Inside a 230 V, 32 A socket, this part leads the plug's pins into their contacts and keeps fingers away from them. Heights z are in mm from the socket's mouth, negative inward; the keyway lies at +x.

- Plug: IEC 60309-2, 2P+E. Two 6 mm pins and an 8 mm earth pin, next to the keyway, stand evenly on a 25 mm circle. The plug's shroud passes round this part.
- Housing: bore 59.2; floor from z -46 to -48, with a 45.8 hole and a 5 wide key at -x.
- Contact sleeves: 8.3 and 10.3 across their ring springs, mouths at z -18 and, for earth, -14. They need 0.4 of sideways float. Their 13 mm tails have shoulders at z -50.
- A retainer closes the floor from behind. Its pillar ends at z -20, and its 3.5 screw reaches z -10.
- Plug pull: 150 N, or 50 N a contact.
- Air inside reaches 60 °C, and the contacts are warmer.
- Volume: 40,000 a year.

The carrier insulates warm live contacts and takes the plug's pull. Flame-retardant PA6 stands that warmth, and moulding forms the tubes, face and screw boss in one shot.

It is a cup with walls of 2.1 mm and a face of 2.2. At the face it is 46.6 across, which leaves 6.3 mm to the housing's bore for the plug's shroud. The foot is wider than the hole in the floor and stands on it. A short spigot centres it there, and a slot over the housing's key sets the earth hole beside the keyway.

Each contact has its own tube, tied to the wall by a rib. The live mouths lie 17 mm behind the face, whose holes are only 0.8 wider than the pins. The tubes leave the ring springs at least 0.4 mm all round, so the sleeves can line up.

In a pull, the tails bear on the tubes' ends: 50 N / 25 mm² = 2 MPa on a live one. The central boss passes the force to the retainer's screw.

CAD program (CadQuery, mm):

```python
"""Blue carrier."""

import math
import cadquery as cq

DRAFT = 0.6
BOSS_D = 7.2
PILOT = 2.8
POLES, INSERT, CIRCLE = 3, 23.3, 12.5  # insert and pin circle are radii
PLUG_DEPTH = 46
REAR = -PLUG_DEPTH - 2
FLOAT = 0.45
INSERT_Z, TIE_Z, KEY_W = -1, -20, 5  # carrier's face, its screw boss and the housing's key
LIVE, EARTH = 6, 8  # plug pins
TAIL_L = 14
TAIL_Z = REAR - 2 - TAIL_L  # the tails lie sunk in the retainer, for creepage


def slab(w, h, z0, z1, x):
    """A rectangle on z0, extruded to z1 and narrowing by the draft."""
    return cq.Workplane("XY", origin=(x, 0, z0)).rect(w, h).extrude(z1 - z0, taper=DRAFT)


def post(d, z0, z1, x=0, draft=DRAFT):
    """Round boss or cored hole, d across on z0 and narrowing toward z1."""
    return cq.Workplane("XY", origin=(x, 0, z0)).circle(d / 2).extrude(z1 - z0, taper=draft)


def lean(height, draft=DRAFT):
    return height * math.tan(math.radians(draft))


foot, inner, end, shoulder = INSERT + lean(PLUG_DEPTH + INSERT_Z), INSERT_Z - 2.2, REAR + 0.3, TAIL_Z + TAIL_L + FLOAT

carrier = (
    post(2 * foot, -PLUG_DEPTH, INSERT_Z)
    .faces(">Z").edges().fillet(1)
    .union(post(2 * (INSERT - 0.55), -PLUG_DEPTH, end))
    .cut(post(2 * (foot - 2.1), end, inner))
    .cut(slab(6, KEY_W + 0.3, end, -PLUG_DEPTH, -INSERT))
    .union(post(BOSS_D, inner, TIE_Z))
    .cut(post(PILOT, TIE_Z, inner))
)

# earth at the keyway, then clockwise the phase and neutral
rib_l = INSERT - CIRCLE - 0.6
for k in range(POLES):
    pin = LIVE if k else EARTH
    turn = ((0, 0, 0), (0, 0, 1), -k * 360 / POLES)
    rib = slab(rib_l, 1.8, inner, 6 - PLUG_DEPTH, CIRCLE + rib_l / 2)
    carrier = (
        carrier
        .union(rib.rotate(*turn))
        .union(post(pin + 6.4, inner, shoulder, CIRCLE).rotate(*turn))
        .cut(post(pin + 3.8, shoulder, inner, CIRCLE).rotate(*turn))
        .cut(post(pin + 0.8, INSERT_Z, inner, CIRCLE, 0).rotate(*turn))
        .cut(post(pin + 2, INSERT_Z, INSERT_Z - 1, CIRCLE, 45).rotate(*turn))
    )

result = carrier
```
